Design the tube of an electric cylinder, 300 a year. Heights are from its lower end.

- The moving pack, nut and piston, is 171 mm long and runs on guide strips of 47.7 mm diameter. It moves 249 mm between rigid stops. Its screw heads, 5 mm high, meet the lower stop at 41 mm; the upper stop lies 3 mm inside the top end.
- End blocks, 58 mm square, have spigots of 48.56 × 3 mm and M5 screws at (±22.5, ±22.5).
- A key, 7.94 wide and 4 thick, lies along one wall, its back 24.5 mm from the axis, with fourteen M3 threads from 82.5 to 440 mm. It resists 3.8 N m.
- On the key's side an M5 breather at 10 mm; opposite, an M6 grease nipple at 233 mm.
- Position switches, 5 wide and 4.3 deep, must be adjustable along both other sides.

Pull: 4.1 kN.

The piston's strips need a long, smooth, true bore. Cylinder profile in 6063 is sold with its bore drawn to H11, so nobody has to bore 469 mm of tube. That length is the stack: 41 + 5 + 171 + 249 + 3.

The section is 58 mm square round a 48 mm bore. It includes an 8.2 mm seat for the key and two T-slots in each side face for the switches. The slots lie 14 mm off the middle, where about 2.8 mm of wall remains behind them; in the middle it would be 0.5 mm. Stock cylinder profiles have bores such as 40 or 50 mm and no seat for a key, so this section needs a die of its own.

Each end is bored to 48.6 mm, 4 deep, so that the end blocks centre within 0.04 mm. A short funnel behind the seat leads the strips in. The corners have M5 threads, 16 mm deep.

The key's screws are countersunk in the outer wall. Two shallow lines run along each of the faces without slots.

CAD program (build123d, mm):

```python
"""Barrel. Cylinder profile, made to this section with its bore drawn to H11.

Its lower end is at z = 0, and the key's side at -y. NIPPLE_Z, BREATHER_Z and KEY_SCREWS count from the cylinder's rear pin, 112 mm (BARREL_Z) below that end.
"""

from collections import namedtuple
from math import radians, tan
from build123d import *

LEAD_IN = 0.5  # chamfer on bores, spigots and shaft ends
Thread = namedtuple("Thread", "d pitch")
M3, M4, M5, M6 = Thread(3, 0.5), Thread(4, 0.7), Thread(5, 0.8), Thread(6, 1)
CLEARANCE = {M3: 3.4, M4: 4.5, M5: 5.5, M6: 6.6}
CLEVIS_H = 28
CASE_H = 41
PLATE_T = 11
BARREL_W, BARREL_R, BARREL_BORE, BARREL_L, BARREL_TAP = 58, 5, 48, 469, 16
TIE_HOLES = [(x, y) for x in (-22.5, 22.5) for y in (-22.5, 22.5)]
SLOT_AT, SLOT_MOUTH, SLOT_ROOM, SLOT_LIP, SLOT_DEPTH = 14, 5.2, 6.4, 1.3, 4.5  # T-slots for cylinder switches
LINE_AT, LINE_W, LINE_DEPTH = 17, 1.6, 0.6
BARREL_SEAT_D, BARREL_SEAT_L, BARREL_FUNNEL_L = 48.6, 4, 1.5  # bored true to the bore for the end blocks; the funnel leads the guide strips in
HOUSING_H = 32
CASE_Z = CLEVIS_H
PLATE_Z = CASE_Z + CASE_H
HOUSING_Z = PLATE_Z + PLATE_T
BARREL_Z = HOUSING_Z + HOUSING_H
NIPPLE_Z = 345
BREATHER_Z = 122
KEY_Y = -24.5
KEY_SEAT_W = 8.2
KEY_SCREW_TOP, KEY_PITCH, KEY_SCREW_COUNT, KEY_SINK_D = 552, 27.5, 14, 6.8
KEY_SCREWS = [KEY_SCREW_TOP - k * KEY_PITCH for k in range(KEY_SCREW_COUNT)]
BOTTOM = (Align.CENTER, Align.CENTER, Align.MIN)
TOP = (Align.CENTER, Align.CENTER, Align.MAX)


def chamfered(points):
    """The corners of an outline; a third number breaks that corner by so much."""
    out = []
    for k, (r, z, *size) in enumerate(points):
        if not size:
            out.append((r, z))
            continue
        for other in (points[k - 1], points[(k + 1) % len(points)]):
            way = (Vector(other[:2]) - Vector(r, z)).normalized() * size[0]
            out.append((r + way.X, z + way.Y))
    return out


def half_section(points):
    """Half of a turned piece's section, from (radius, z) corners."""
    with BuildSketch(Plane.XZ) as section:
        Polygon(*chamfered(points), align=None)
    return section.sketch


def drilled_depth(thread, depth):
    """Depth of the full core hole under a blind thread."""
    return depth + 2 * thread.pitch


def blind_thread(thread, depth):
    """A blind tapped hole with its core hole and drill point, from z = 0 downward."""
    core, floor = (thread.d - thread.pitch) / 2, drilled_depth(thread, depth)
    corners = [(0, 0), (thread.d / 2, 0), (thread.d / 2, -depth), (core, -depth), (core, -floor), (0, -floor - core / tan(radians(59)))]
    with BuildPart() as hole:
        revolve(half_section(corners), Axis.Z)
    return hole.part


def barrel_section():
    half = BARREL_W / 2
    with BuildSketch() as section:
        RectangleRounded(BARREL_W, BARREL_W, BARREL_R)
        Circle(BARREL_BORE / 2, mode=Mode.SUBTRACT)
        Rectangle(KEY_SEAT_W, -KEY_Y, align=(Align.CENTER, Align.MAX), mode=Mode.SUBTRACT)
        for side in (-1, 1):
            with Locations(*[(side * (half - SLOT_DEPTH / 2), y) for y in (-SLOT_AT, SLOT_AT)]):
                Rectangle(SLOT_DEPTH, SLOT_MOUTH, mode=Mode.SUBTRACT)
                with Locations((-side * SLOT_LIP / 2, 0)):
                    Rectangle(SLOT_DEPTH - SLOT_LIP, SLOT_ROOM, mode=Mode.SUBTRACT)
            with Locations(*[(x, side * (half + LINE_W / 2 - LINE_DEPTH)) for x in (-LINE_AT, LINE_AT)]):
                Circle(LINE_W / 2, mode=Mode.SUBTRACT)
    return section.sketch


def barrel_mouth():
    """The wall of the seat at a barrel's end, from its face at z = 0 downward: lead-in, seat and funnel."""
    seat = BARREL_SEAT_D / 2
    return [(seat + LEAD_IN, 0), (seat, -LEAD_IN), (seat, -BARREL_SEAT_L), (BARREL_BORE / 2, -BARREL_SEAT_L - BARREL_FUNNEL_L)]


with BuildPart() as mouth:
    revolve(half_section([(0, 0), *barrel_mouth(), (0, barrel_mouth()[-1][1])]), Axis.Z)
with BuildPart() as barrel:
    extrude(barrel_section(), BARREL_L)
    with Locations(Rot(180, 0, 0), Pos(0, 0, BARREL_L)):
        add(mouth.part, mode=Mode.SUBTRACT)
        with Locations(*TIE_HOLES):
            add(blind_thread(M5, BARREL_TAP), mode=Mode.SUBTRACT)
    with Locations(*[Plane.XZ.offset(BARREL_W / 2) * Pos(0, z - BARREL_Z) for z in KEY_SCREWS]):
        CounterSinkHole(CLEARANCE[M3] / 2, KEY_SINK_D / 2, BARREL_W / 4, counter_sink_angle=90)
    with Locations(Plane.XZ.offset(-BARREL_W / 2) * Pos(0, NIPPLE_Z - BARREL_Z)):
        Cylinder(M6.d / 2, BARREL_W / 4, align=BOTTOM, mode=Mode.SUBTRACT)
    with Locations(Plane.XZ.offset(BARREL_W / 2) * Pos(0, BREATHER_Z - BARREL_Z)):
        Cylinder(M5.d / 2, BARREL_W / 4, align=TOP, mode=Mode.SUBTRACT)

result = barrel.part
```
